The debris basket of a cleaning boat has an open front, and the front edge of its floor needs a sill. The floor is 1.5 mm slotted stainless sheet, 800 wide, and ends where the sill begins.

Two upright channels, 10 wide fore and aft, stand on the sill's ends and guide a gate that drops onto it. The sill's top should be 20 to 40 above the floor's underside: high enough to hold litter back until the gate is down, low enough to stay under water while gathering.

Under the floor, runners at 390 each side of the middle carry the load. Someone holding a battery, 950 N in all, may step on the sill at mid-width. It is scraped by branches and wet all day, in drinking water. One a boat, 20 a year.

The sill is a small beam between runners 780 mm apart, and only as thick as the 10 mm guide channels, so that they sit flush on it. Strength must come from height.

A 10 x 40 mm box with 1.5 mm walls has a section modulus of about 1,080 mm³. The step makes 950 x 780 / 4 = 185 N m, or 170 MPa, below the 205 MPa at which 316 yields. At 30 mm high it would bend for good.

Its top lies 30 mm above the floor's underside and the remaining 10 mm hangs below, so the extra depth doesn't raise the sill.

The material is 316 like the sheet it is welded to: scraping would take off any paint, and bare stainless does no harm to drinking water. The 1.5 mm wall matches the floor, so the weld burns through neither. It is sawn square from stock at 800 mm, with no holes.

The part in OpenSCAD (millimetres):

```openscad
// Basket lip. It stiffens the floor's front edge, and the gate shuts on it.
//
// It is drawn about its middle: z runs along its length, y points up, and the floor's underside lies at y = -10.

$fn = 96;

MESH = 1.5;
BASKET_W = 800;
LIP_W = 10;
LIP_H = 40;

w = LIP_W;
h = LIP_H;
wall = MESH;
length = BASKET_W;

module rounded_rectangle(w, h, r) {
    offset(r = r)
        square([w - 2 * r, h - 2 * r], center = true);
}

linear_extrude(height = length, center = true)
    difference() {
        rounded_rectangle(w, h, 2 * wall);
        rounded_rectangle(w - 2 * wall, h - 2 * wall, wall);
    }
```
